This is the upper shell of a robotic mower's rainproof case, out in the sun; 15,000 a year. Measure from the ground under the drive axle, x forward, everything symmetrical in y. The lower shell's sealed rim lies at z 117, with corners (x/y/radius) 394/0/300, 228/229/80, 20/200/900, −100/196/6, −120/122/260 and −127/0/1500. Its screws arrive from below at x/y/z −102/85/158, −66/137/168, 50/180/160, 160/200/154, 252/160/141 and 303/22/128. Motors reach z 161. Rubber axle seals, 33.2 mm across and to be squeezed to 32, cross the rim at x 0, z 115. On top, a console needs a level floor at z 182, with screws at −59/40, −52/76, 36/66 and 64/6.5; trim is screwed at 103/30. The console's 90 × 86 board, centred at −9/0, has a plug hanging through. A stop button swings on 4 mm pins at −32/56, z 186, guided by a 7.4 mm post at −90/0. It presses 12 mm switches at −96/±40 and lands on the floor with 200 N.

The shell has to shed rain, carry the controls and close on twelve screws. ASA keeps its strength in sunlight without paint, and 15,000 a year pays for a mould. The wall is 4 mm and the sides lean 5°, so the part leaves the tool easily.

The console's floor lies in a trough that runs out at the rear, so water drains off backward. The case screws enter blind bosses from below and never pierce the roof. Their 3.1 mm holes suit 3.9 mm thread-forming screws. Three cross ribs stiffen the wide front, and inside corners of 2 mm ease the flow.

The stop button's pins drop into slotted ribs from above. Its post passes a sleeve with a 9.4 mm bore, because it tilts as the button swings; a collar under the floor takes a rubber cap that closes this hole. Round notches in the rim fit over the axle seals, and the core forms them without a slide.

The part in CadQuery (millimetres):

```python
"""Cover."""

import math
import cadquery as cq

AXLE_Z = 115
PLAN = [(394, 0, 300), (228, 229, 80), (20, 200, 900), (-100, 196, 6), (-120, 122, 260), (-127, 0, 1500)]
SEAM_Z = 117.4  # the cover's rim
COVER_WALL, COVER_DRAFT = 4, 5
ROOF = [  # x, height in the middle, y and height of the crease, height at ROOF_EDGE
    (-140, 194, 134, 192, 157), (-70, 200, 135, 197, 159), (0, 203, 136, 200, 161), (70, 203, 137, 200, 166),
    (140, 199, 137, 196, 169), (205, 189, 136, 186, 161), (270, 169, 134, 167, 139), (340, 136, 130, 133, 104)]
ROOF_EDGE, ROOF_BULGE, COVER_EDGE = 235, 1.5, 2.5
TROUGH = [(155, 0, 112), (118, 95, 78), (-190, 128, 0)]
TROUGH_Z, TROUGH_SLOPE = 182, 40
DOME = [(143, 0, 100), (110, 86, 68), (-106, 105, 8)]  # lid and front cap
LUG_Y = 6.5
STOP_TRAVEL = 4
STOP_Z = TROUGH_Z + STOP_TRAVEL
RIB_ROOT = 1  # the radius at the foot of ribs and bosses; where walls meet it is half the wall
GATE_RELIEF = (12, 1)
CAP_GATE = 5  # the width of the front cap's gate
PILOT = {2.2: 1.7, 2.9: 2.3, 3.9: 3.1, 4.8: 3.8}  # cored holes for thread-forming screws
CASE_SCREWS = [(-102, 85, 158), (-66, 137, 168), (50, 180, 160), (160, 200, 154), (252, 160, 141), (303, 22, 128)]  # x, y, joint face
CASE_BOSS = 9.8
RING_SEAT = (3.7, 1.2)
SLEEVE_D = 32
SOCKET_D = 21
KEY_BOARD = (-9, 0, 183.4)
KEY_SIZE = (90, 86)
CONSOLE_SCREWS = [(-59, 40), (-52, 76), (36, 66), (64, LUG_Y)]  # the first pair holds the gasket down along the stop button
CAP_SCREWS, CAP_RING = [(103, 30)], 3  # an O-ring under each boss of the cap
STOP_X = -90
STOP_POST_D = 7.4
STOP_SLEEVE = (176, 188)
STOP_HINGE_X, STOP_ARM_Y, STOP_ARM_T, STOP_PIN = -32, 56, 4, (4, 12)  # the button swings on two arms that reach under the console
STOP_SWITCHES = [(-96, 40), (-96, -40)]  # in series, one under each end


def tan(degrees):
    return math.tan(math.radians(degrees))


def both(half):
    """A plan from its left half."""
    return [*half, *((x, -y, *rest) for x, y, *rest in reversed(half) if y)]


def pairs(places):
    """Each place, and its twin on the right."""
    return [(x, side * y, *rest) for x, y, *rest in places for side in (1, -1)]


def oblong(x0, x1, y0, y1, r=0):
    (x0, x1), (y0, y1) = sorted((x0, x1)), sorted((y0, y1))
    return [(x1, y0, r), (x1, y1, r), (x0, y1, r), (x0, y0, r)]


def group(shapes):
    """Several solids on one workplane."""
    return cq.Workplane().newObject(shapes)


def outline(corners, z=0.0, inset=0.0, least=1):
    """A plan as lines and arcs at height z, moved in by inset; a round corner keeps the least radius."""
    ends = []
    for a, b, c in zip([corners[-1], *corners], corners, [*corners[1:], corners[0]]):
        at = cq.Vector(b[0], b[1], z)
        u, v = (at - cq.Vector(a[0], a[1], z)).normalized(), (cq.Vector(c[0], c[1], z) - at).normalized()
        turn = math.atan2(u.cross(v).z, u.dot(v))
        inward = cq.Vector(-u.y - v.y, u.x + v.x, 0).normalized()
        at = at + inward * (inset / math.cos(turn / 2))
        r = max(b[2] - math.copysign(1, turn) * inset, least) if b[2] else 0
        reach, rise = r * abs(math.tan(turn / 2)), math.copysign(r / math.cos(turn / 2) - r, turn)
        ends.append((at - u * reach, at + inward * rise, at + v * reach))
    edges = []
    for (start, middle, end), following in zip(ends, [*ends[1:], ends[0]]):
        if (end - start).Length > 1e-6:
            edges.append(cq.Edge.makeThreePointArc(start, middle, end))
        edges.append(cq.Edge.makeLine(end, following[0]))
    return cq.Wire.assembleEdges(edges)


def prism(corners, z0, z1, draft, inset=0.0, least=1):
    """A plan, moved in by inset at z0, carried to z1; it narrows that way by the draft."""
    return cq.Solid.makeLoft([outline(corners, z0, inset, least), outline(corners, z1, inset + abs(z1 - z0) * tan(draft), least)], True)


def post(x, y, z0, z1, d, draft):
    """A round boss or core pin, d across at z0; it narrows toward z1 by the draft."""
    h = abs(z1 - z0)
    return cq.Solid.makeCone(d / 2, d / 2 - h * tan(draft), h, cq.Vector(x, y, z0), cq.Vector(0, 0, z1 - z0))


def rod(start, way, d, length):
    return cq.Solid.makeCylinder(d / 2, length, cq.Vector(*start), cq.Vector(*way))


def rib(a, b, z0, z1, t=2.6):
    """A rib from a to b, t thick at its root z0."""
    along, up = cq.Vector(b[0] - a[0], b[1] - a[1], 0), cq.Vector(0, 0, z1 - z0)
    across, lean = along.cross(up).normalized(), up.Length * tan(0.6)
    plane = cq.Plane(cq.Vector(a[0], a[1], z0) - across * (t / 2), along, across)
    wedge = cq.Solid.makeWedge(along.Length, up.Length, t, lean, lean, along.Length - lean, t - lean)
    return wedge.moved(cq.Location(plane))


def inside_corners(part, skin=None):
    """The edges at which two faces meet in a sharp inside corner, less those of its outer skin."""
    solid = part.solids().val()
    seen, corners = {}, []
    for face in solid.Faces():
        for edge in face.Edges():
            key, middle = edge.hashCode(), edge.positionAt(0.5)
            normal = face.normalAt(middle).normalized()
            if key in seen and abs(seen[key].cross(normal).dot(edge.tangentAt(0.5))) > 0.5:
                # beside an inside corner there is material, beside an outside one there is none
                if solid.isInside(middle + (seen[key] - normal) * 0.02):
                    corners.append(edge)
            seen[key] = normal
    if skin is not None:
        shell = skin.shells().val()
        corners = [e for e in corners if shell.distance(cq.Vertex.makeVertex(*e.positionAt(0.5).toTuple())) > 0.1]
    return corners


def roots(part, z):
    """The inside corners in which walls, ribs and bosses stand on a level face at z."""
    return [e for e in inside_corners(part) if all(abs(e.positionAt(t).z - z) < 0.01 for t in (0, 0.5, 1))]


def ring_seat(x, y, z, bore):
    """The recess for an O-ring round a screw's hole, in a face at z that looks up."""
    return post(x, y, z, z - RING_SEAT[1], bore + RING_SEAT[0], 1)


def roof(wall=0.0):
    """The cover's top: a low crown between two creases, and a shoulder falling to each side."""
    sections = []
    for k, (x, top, y, crease, edge) in enumerate(ROOF):
        a, b = ROOF[max(k - 1, 0)], ROOF[min(k + 1, len(ROOF) - 1)]
        fall, lean = (b[1] - a[1]) / (b[0] - a[0]), (crease - edge) / (ROOF_EDGE - y)
        top, crease, edge = top - wall * math.hypot(1, fall), crease - wall * math.hypot(1, fall), edge - wall * math.hypot(1, fall, lean)
        bulge = (y + ROOF_EDGE) / 2, (crease + edge) / 2 + ROOF_BULGE
        section = (
            cq.Workplane("YZ", origin=(x, 0, 0))
            .moveTo(ROOF_EDGE, edge)
            .threePointArc(bulge, (y, crease))
            .threePointArc((0, top), (-y, crease))
            .threePointArc((-bulge[0], bulge[1]), (-ROOF_EDGE, edge))
            .lineTo(-ROOF_EDGE, 0)
            .lineTo(ROOF_EDGE, 0)
            .close()
        )
        sections.append(section.val())
    return cq.Solid.makeLoft(sections)


def leaning(corners, z, slope, wall, top, least=1):
    """Side walls that lean in from height z; with a wall, the room inside them, which runs on below z."""
    below = 1 if wall else 0
    return prism(corners, z - below, top, slope, wall / math.cos(math.radians(slope)) - below * tan(slope), least)


def cover_body(wall=0.0):
    return (
        cq.Workplane(obj=leaning(both(PLAN), SEAM_Z, COVER_DRAFT, wall, 215, max(0.6 * wall, 1)))
        .intersect(cq.Workplane(obj=roof(wall)))
        .cut(cq.Workplane(obj=prism(both(TROUGH), TROUGH_Z - wall, 215, -TROUGH_SLOPE, -wall * tan(45 - TROUGH_SLOPE / 2))))
    )


def axle_way():
    return rod((0, -250, AXLE_Z), (0, 1, 0), SLEEVE_D, 500)


def height(body, x, y):
    """The top of a body over a point."""
    line = cq.Edge.makeLine(cq.Vector(x, y, 0), cq.Vector(x, y, 300))
    return max(v.Z for v in line.intersect(body.val()).Vertices())


STOP_SADDLES = [side * (STOP_ARM_Y + u * (STOP_ARM_T / 2 + 1.6)) for side in (1, -1) for u in (1, -1)]

body = cover_body()
cover = body.newObject(roots(body, TROUGH_Z)).fillet(COVER_WALL / 2)
walls = [e for f in cover.faces().vals() if abs(f.normalAt().normalized().z) < 0.2 for e in f.Edges()]
keys = [e.hashCode() for e in walls]
rim = [e for e, key in zip(walls, keys) if keys.count(key) == 1 and e.positionAt(0.5).z > SEAM_Z + 1]
cover = cover.newObject(rim).fillet(COVER_EDGE)
skin = cover
cover = cover.cut(cover_body(COVER_WALL))
cover = cover.newObject(inside_corners(cover, skin)).fillet(COVER_WALL / 2)

# screw bosses and ribs
bosses = group([post(x, y, z, 205, CASE_BOSS, -0.6) for x, y, z in pairs(CASE_SCREWS)]).combine()
bosses = bosses.union(group([rib((x, -y), (x, y), 205, z) for x, y, z in ((180, 170, 175), (225, 170, 165), (290, 105, 146))]))
for (x, y, z), ahead in zip(CASE_SCREWS[1:5], (0, 0, 0, 60)):  # ties to the wall
    bosses = bosses.union(group([rib((x, s * y), (x + ahead, s * (y + 60)), 205, z + 3) for s in (1, -1)]))
bosses = bosses.intersect(cover_body(COVER_WALL / 2))
cover = cover.union(bosses)
cover = cover.newObject(inside_corners(cover, skin)).fillet(RIB_ROOT)
cover = cover.cut(group([post(x, y, z, height(body, x, y) - COVER_WALL - 0.5, PILOT[3.9], 0.5) for x, y, z in pairs(CASE_SCREWS)]))

# round the stop button's post
cover = cover.union(group([post(STOP_X, 0, TROUGH_Z - 1, z, 12.6, 1) for z in STOP_SLEEVE]))
cover = cover.cut(group([post(STOP_X, 0, *STOP_SLEEVE, STOP_POST_D + 2, 0.5)]))
socket = cq.Workplane(obj=post(STOP_X, 0, TROUGH_Z - 3, TROUGH_Z - 16, SOCKET_D, 1))
cover = cover.union(socket.cut(group([post(STOP_X, 0, TROUGH_Z - 3, TROUGH_Z - 16, SOCKET_D - 4.4, -1)])))

for y in STOP_SADDLES:  # the stop button's pins lie in these
    cover = (
        cover.union(group([rib((STOP_HINGE_X - 5, y), (STOP_HINGE_X + 5, y), TROUGH_Z - 1, STOP_Z + 1.5)]))
        .cut(group([rod((STOP_HINGE_X, y - 2, STOP_Z), (0, 1, 0), STOP_PIN[0] + 0.3, 4)]))
        .cut(group([prism(oblong(STOP_HINGE_X - STOP_PIN[0] / 2 - 0.15, STOP_HINGE_X + STOP_PIN[0] / 2 + 0.15, y - 2, y + 2), STOP_Z, STOP_Z + 2, -12)]))
    )

# for display board, stop switches and screws
key_x, key_l, key_w = KEY_BOARD[0] + 1, KEY_SIZE[0] - 2, KEY_SIZE[1] + 2
openings = [prism(oblong(key_x - key_l / 2, key_x + key_l / 2, -key_w / 2, key_w / 2, 3), TROUGH_Z, TROUGH_Z - COVER_WALL, 1)]
openings += [post(x, y, TROUGH_Z, TROUGH_Z - COVER_WALL, 2 * 6.2, 1) for x, y in STOP_SWITCHES]
openings += [post(x, y, TROUGH_Z, TROUGH_Z - COVER_WALL, 2 * 1.7, 1) for x, y in pairs(CONSOLE_SCREWS + CAP_SCREWS)]
cover = cover.cut(group(openings))
cover = cover.cut(group([ring_seat(x, y, TROUGH_Z, CAP_RING) for x, y in pairs(CAP_SCREWS)]))

nose = outline(both(DOME)).BoundingBox().xmax  # a recess under the front cap's rim takes the stub of its gate
cover = cover.cut(group([prism(oblong(nose - 5, nose, -CAP_GATE / 2 - 1.5, CAP_GATE / 2 + 1.5, 0.5), TROUGH_Z, TROUGH_Z - GATE_RELIEF[1], 3, least=0.4)]))
cover = cover.cut(group([axle_way()]))

result = cover
```
